The last gear of a micro servo turns the user's horn and the position sensor. Heights are in mm above the mounting plate, on the output axis.

- Driving pinion: eight teeth, module 0.344, 27° pressure angle, 3.58 over tips, 5.7 away, height 4.3 to 8.95, above its own 9.20 wheel. Ratio 25:8.
- Sensor shaft from below: 1.2 diameter, end at 8.8; its last 1.8 has a flat 0.4 from the axis, which at mid travel faces straight away from the driving pinion.
- Gear beneath: 3.21 diameter, top at 4.45.
- Cover: 4.86 bore from 9.0 to 11.0 in a 6.7 diameter bearing; room round it 9.6 diameter, up to 10.1.
- Two cover ribs from 9.05 to 10.1, near faces ±112.4° round from the side opposite the driving pinion, must stop it ±98° from mid travel.
- Horn: 21-tooth spline, 4.8 across, height 11 to 14; 2 mm thread-forming screw.
- Torque 0.157 N m, 16 N side pull at the horn; dry or damp air.
- Assembly must see mid travel from below.
- 1,000,000 a year.

Teeth, journal and spline must run true and keep their size in damp air, so I mould them as one piece of acetal.

The wheel has 25 teeth, 9.16 mm over tips, with a 4.4 mm face. The 4.8 mm journal has 0.06 mm of play in the cover. The spline's 4.4 mm root, less the 1.7 mm screw hole, sees only about 10 MPa in torsion at full torque.

The blind bore is 1.16 mm, pressed 0.04 mm onto the shaft. Its round part takes the side load, the flat turns the sensor, and the shaft's end sets the height. A 0.8 mm web separates this bore from the screw hole.

The stop lug is 28.8° wide, so it meets the ribs at ±98°. It fills two tooth gaps that never mesh and rises 1.05 mm outside the bearing. A second lug, 0.9 mm deep on the underside, marks mid travel and takes the mould's gate. A groove 0.6 mm deep surrounds the hub.

CAD program (FreeCAD, mm):

```python
"""Output gear. Origin: on its axis, at the underside of the teeth, 4.5 above the mounting plate.

TOWER_TOP, SPLINE_TOP, WHEEL_Z and POT_SHAFT_TOP count from the base of the servo's case, 16 below the mounting plate.
"""

import FreeCAD as App
import Part
from FreeCAD import Vector
from math import acos, cos, degrees, pi, radians, sin, tan

TOWER_TOP = 27
SPLINE_TOP = 30
END_PLAY = 0.1
PRESS = 0.04
LEAD_IN = 0.3
SMALL_LEAD_IN = 0.2
TEETH = [(9, 50), (10, 40), (10, 34), (8, 25)]  # pinion and wheel of each stage
OUTPUT_X, PIN_X = 5.3, -0.4
MOTOR_X, CENTRE_PLAY = -5.6, 0.02
CENTRES = [PIN_X - MOTOR_X] + 3 * [OUTPUT_X - PIN_X]
MODULES = [2 * (centres - CENTRE_PLAY) / sum(pair) for centres, pair in zip(CENTRES, TEETH)]  # 0.176, 0.23, 0.26, 0.34
PRESSURE_ANGLE, SHIFT = [25, 25, 27, 27], [0.45, 0.36, 0.3, 0.33]
PINION_ADDENDUM, WHEEL_ADDENDUM = [0.87, 0.92, 0.92, 0.87], [1.24, 1.11, 1.12, 1.14]
BACKLASH, TIP_ROOM, ROOT_ROUND = 0.1, 0.15, 0.35
WHEEL_Z = [16.2, 17.1, 18.3, 20.5]  # undersides of the four wheels
WHEEL_T = [0.7, 1, 2, 4.4]  # their face widths
SPLINE_D, SPLINE_TEETH, SPLINE_ROOT_D, SPLINE_LAND = 4.8, 21, 4.4, 0.15  # 9 g servo horn spline, 21 teeth
HORN_HOLE_D, HORN_HOLE_DEPTH = 1.7, 4.4  # pilot for the horn's thread-forming screw of 2
HUB_D, HUB_GROOVE_D, HUB_GROOVE_DEPTH = 3, 6.2, 0.6
LUG_ANGLE, LUG_H = 2 * 360 / TEETH[3][1], 1.05
MARK_R, MARK_H = (1.9, 3.7), 0.9  # the lug under the gear shows mid travel to the gripper and takes the gate; it stays 14 deg clear of the driving pinion's own wheel
INNER_R = 0.25
BEARING_D = 6.7
POT_SHAFT_D = 1.2
POT_SHAFT_TOP = 24.8
POT_FLAT, POT_FLAT_L = 0.4, 1.8  # the flat begins deep inside the output gear, where little bending is left


def polar(radius, angle):
    return Vector(radius * cos(angle), radius * sin(angle), 0)


def line(start, end):
    return Part.LineSegment(start, end).toShape()


def arc(start, middle, end):
    return Part.Arc(start, middle, end).toShape()


def spline(points):
    curve = Part.BSplineCurve()
    curve.interpolate(points)
    return curve.toShape()


def lead_in(diameter, size, facing, z=0):
    """The cone that chamfers the mouth of a hole at height z; facing is 1 if the mouth looks up, -1 if down."""
    return Part.makeCone(diameter / 2 + size, diameter / 2 - size, 2 * size, Vector(0, 0, z), Vector(0, 0, -facing))


def sector(radii, angle):
    """Part of a ring, symmetric about +x."""
    half = radians(angle) / 2
    inner, outer = ([polar(r, a) for a in (-half, 0, half)] for r in radii)
    return Part.Face(Part.Wire([
        arc(*outer),
        line(outer[2], inner[2]),
        arc(*inner[::-1]),
        line(inner[0], outer[0]),
    ]))


def tip_radius(stage, member):
    """Of that stage's pinion (member 0) or wheel (member 1)."""
    return MODULES[stage] * (TEETH[stage][member] / 2 + (PINION_ADDENDUM[stage] + SHIFT[stage], WHEEL_ADDENDUM[stage] - SHIFT[stage])[member])


def teeth(stage, member, first):
    """The outline of that stage's pinion or wheel, with involute flanks and round roots; the first tooth stands at that angle."""
    module, count, shift, alpha = MODULES[stage], TEETH[stage][member], (SHIFT[stage], -SHIFT[stage])[member], radians(PRESSURE_ANGLE[stage])
    base_r, tip_r = module * count / 2 * cos(alpha), tip_radius(stage, member)
    root_r = CENTRES[stage] - CENTRE_PLAY - tip_radius(stage, 1 - member) - module * TIP_ROOM
    foot_r = root_r + module * ROOT_ROUND
    start_r = max(base_r, foot_r)
    if start_r - foot_r < module / 10:
        foot_r = start_r

    def half_tooth(radius):
        angle = acos(min(base_r / radius, 1))
        return (pi / 2 + 2 * shift * tan(alpha) - BACKLASH / 2) / count + (tan(alpha) - alpha) - (tan(angle) - angle)

    flank = [start_r + (tip_r - start_r) * (k / 4) ** 1.5 for k in range(5)]
    step = 2 * pi / count
    edges = []
    for middle in [radians(first) + k * step for k in range(count)]:
        rising, falling = [[polar(r, middle + side * half_tooth(r)) for r in flank] for side in (-1, 1)]
        feet = [polar(foot_r, middle + turn) for turn in (-half_tooth(foot_r), half_tooth(foot_r), step - half_tooth(foot_r))]
        if foot_r < start_r:
            edges.append(line(feet[0], rising[0]))
        edges.append(spline(rising))
        edges.append(arc(rising[-1], polar(tip_r, middle), falling[-1]))
        edges.append(spline(falling[::-1]))
        if foot_r < start_r:
            edges.append(line(falling[0], feet[1]))
        edges.append(arc(feet[1], polar(root_r, middle + step / 2), feet[2]))
    return Part.Face(Part.Wire(edges))


def wheel(stage, facing):
    """That stage's wheel, with a gap toward its pinion."""
    return teeth(stage, 1, facing + 180 / TEETH[stage][1])


top, bore = SPLINE_TOP - WHEEL_Z[3], POT_SHAFT_TOP - WHEEL_Z[3]
step, land = 2 * pi / SPLINE_TEETH, SPLINE_LAND / SPLINE_D
gear = wheel(3, 180).extrude(Vector(0, 0, WHEEL_T[3]))

# journal and spline
journal = Part.makeCylinder(SPLINE_D / 2, top)
journal = journal.makeChamfer(LEAD_IN, [e for e in journal.Edges if e.BoundBox.ZMin > top - 0.01])
gear = gear.fuse(journal).removeSplitter()
gear = gear.makeFillet(INNER_R, [
    e for e in gear.Edges
    if isinstance(e.Curve, Part.Circle)
    and abs(e.Curve.Radius - SPLINE_D / 2) < 1e-4
    and abs(e.CenterOfMass.z - WHEEL_T[3]) < 1e-4
])
corners = [polar(SPLINE_ROOT_D / 2, step / 2), polar(SPLINE_D / 2, land), polar(SPLINE_D / 2 + LEAD_IN, step / 2), polar(SPLINE_D / 2, step - land)]
gap = Part.Face(Part.makePolygon(corners + corners[:1]))
gap.translate(Vector(0, 0, TOWER_TOP - WHEEL_Z[3]))
gap = gap.extrude(Vector(0, 0, SPLINE_TOP - TOWER_TOP))
gear = gear.cut([gap.rotated(Vector(0, 0, 0), Vector(0, 0, 1), degrees(k * step)) for k in range(SPLINE_TEETH)])
gear = gear.cut(Part.makeCylinder(HORN_HOLE_D / 2, HORN_HOLE_DEPTH, Vector(0, 0, top - HORN_HOLE_DEPTH)))
gear = gear.cut(lead_in(HORN_HOLE_D, SMALL_LEAD_IN, 1, top))

# stop lug, which passes outside the cover's bearing
stop = sector((BEARING_D / 2 + END_PLAY, tip_radius(3, 1)), LUG_ANGLE).extrude(Vector(0, 0, WHEEL_T[3] + LUG_H))
gear = gear.fuse(stop).removeSplitter()

# groove round the hub, and the lug that marks mid travel
groove = Part.makeCylinder(HUB_GROOVE_D / 2, HUB_GROOVE_DEPTH).cut(Part.makeCylinder(HUB_D / 2, HUB_GROOVE_DEPTH))
gear = gear.cut(groove)
mark = sector(MARK_R, LUG_ANGLE).extrude(Vector(0, 0, HUB_GROOVE_DEPTH + MARK_H))
mark.translate(Vector(0, 0, -MARK_H))
gear = gear.fuse(mark).removeSplitter()

# the bore is pressed onto the potentiometer's shaft and bottoms on its end: the round seat bears the tooth load, the flat turns the wiper
bore_d, seat = POT_SHAFT_D - PRESS, bore - POT_FLAT_L + END_PLAY
shaft = Part.makeCylinder(bore_d / 2, bore)
shaft = shaft.cut(Part.makeBox(bore_d, 2 * bore_d, bore, Vector(POT_FLAT - PRESS / 2, -bore_d, seat)))
gear = gear.cut(shaft)
gear = gear.cut(lead_in(bore_d, LEAD_IN, -1))

result = gear
Part.show(result)
```
